A robot vacuum's bin slides in from the rear and must lock by itself. The user pushes this piece down with a finger, then pulls the bin out by it. Origin: underside of the bin's roof, on the centre line, at the middle of the guide grooves; y toward the user, z up, mm.

- Guide, in the bin's PC: grooves 2.7 wide, 37 between their floors; toward the user a channel 32.1 wide.
- Upward stop: the roof at z 0, only beyond x ±16. Downward stop: a ledge at z -21.7, from y 9.5 outward, leaving 3.5 of travel. It is the foot of an opening 31.6 wide, its lower corners rounded by 4, in a wall whose inner face curves in to y 8.7 at x ±16.
- Spring: 6 outside, 4.8 inside, axis at y 4; it pushes up at z -18.2 with 2.5 N, and 4.3 N when pressed.
- It locks behind the robot's rear wall: lower edge at z 2.3, inner face at y 9.
- Holds a full bin of 0.7 kg when the robot is carried tail down.
- The gap below it must stay covered.
- Splashes and dust; 60,000 a year.

It slides on PC without grease, so acetal suits it, injection moulded in one piece with its hook.

A back plate 35.2 wide and 2 thick runs in the grooves and meets the roof at its top corners. In front of it stands a rounded frame, 31 x 19 mm, with a finger pocket 26.6 x 13.8 mm and 11 mm deep. The same pocket serves for pushing down and for pulling.

The hook is 12 mm wide and rises to z 4.8, so it overlaps the wall's edge by 2.5 mm. The 3.5 mm travel frees it with 1 mm to spare. Its face toward the robot slopes, so pushing the bin in presses the latch down. The face toward the user is upright and cannot slip off under the bin's 7 N.

A 4 mm peg centres the spring. A thin apron hangs 4.5 mm below the frame and covers the gap between its rounded corners. It is 22 mm wide and the opening 31.6 mm, so alone it would leave a hole almost 5 mm wide and 3.5 mm high at each end, open to dust and splashes. A wing at each end covers that hole, from x 10 to 15.3 and y 6.8 to 8.1, and leaves a running gap of about 0.5 mm beside it. The wings stand 0.6 mm further in than the apron, clear of the curved wall. They start in the frame's corners at z -14.7 and end level with the apron at z -22.7.

The part in CadQuery (millimetres):

```python
"""Latch, drawn in the robot's coordinates: the brief's origin lies at (0, -153, 58.2), and y runs away from the user."""

import cadquery as cq

WALL = 2
THIN = 1.8
DRAFT = 1
DEEP_DRAFT = 0.6
ROOT = 1
BIN_Z = (18, 60)
LATCH_HALF, LATCH_Z, LATCH_TRAVEL, GRIP_HALF, GRIP_Z = 15.5, (40, 59), 3.5, 13.3, (43.6, 57.4)
LATCH_Y = (-165, -152)
LATCH_SPRING_Y = -157
APRON_HALF, APRON_Y = 11, (-161.7, -160.4)
APRON_WING_X, APRON_WING_Y, APRON_WING_TOP = (10, 15.3), (-161.1, -159.8), 43.5  # set back, clear of the curved wall
LATCH_PLATE = 17.6  # half its back plate: the edges stay 0.9 off the grooves' floors, which leaves room for the gate's vestige


def rounded(width, height, r):
    return cq.Sketch().rect(width, height).vertices().fillet(r)


plate = LATCH_Y[1] - WALL
depth = plate - LATCH_Y[0]
apron_bottom = LATCH_Z[0] - LATCH_TRAVEL - 1

body = (
    cq.Workplane("XZ", origin=(0, plate, sum(LATCH_Z) / 2))
    .placeSketch(rounded(2 * LATCH_HALF, LATCH_Z[1] - LATCH_Z[0], 4))
    .extrude(depth, taper=DEEP_DRAFT)
    .faces("<Y")
    .edges()
    .fillet(1.2)
)
grip = (
    cq.Workplane("XZ", origin=(0, LATCH_Y[0], sum(GRIP_Z) / 2))
    .placeSketch(rounded(2 * GRIP_HALF, GRIP_Z[1] - GRIP_Z[0], 2.5))
    .extrude(-depth, taper=DRAFT)
    .faces(">Y")
    .edges()
    .fillet(ROOT)
)

# shuts the middle of the gap under it
apron = (
    cq.Workplane("XY", origin=(0, sum(APRON_Y) / 2, LATCH_Z[0] + 0.5))
    .rect(2 * APRON_HALF, APRON_Y[1] - APRON_Y[0])
    .extrude(apron_bottom - (LATCH_Z[0] + 0.5), taper=DEEP_DRAFT)
)
# wings shut its ends
wing_x = sum(APRON_WING_X) / 2
wings = (
    cq.Workplane("XY", origin=(0, sum(APRON_WING_Y) / 2, APRON_WING_TOP))
    .pushPoints([(wing_x, 0), (-wing_x, 0)])
    .rect(APRON_WING_X[1] - APRON_WING_X[0], APRON_WING_Y[1] - APRON_WING_Y[0])
    .extrude(apron_bottom - APRON_WING_TOP, taper=DEEP_DRAFT)
)

# back plate, hook and spring peg
back = cq.Workplane("XY", origin=(-LATCH_PLATE, plate, LATCH_Z[0])).box(
    2 * LATCH_PLATE, WALL, BIN_Z[1] - THIN - LATCH_Z[0], centered=False
)
hook = (
    cq.Workplane("YZ")
    .polyline([(-161.7, LATCH_Z[1] - 0.5), (-156, LATCH_Z[1] - 0.5), (-161, BIN_Z[1] + 3), (-161.7, BIN_Z[1] + 3)])
    .close()
    .extrude(6, both=True)
)
peg = cq.Workplane("XY", origin=(0, LATCH_SPRING_Y, LATCH_Z[0] - 4)).circle(4 / 2).extrude(4.5)

result = body.cut(grip).union(apron).union(wings).union(back).union(hook).union(peg)
```
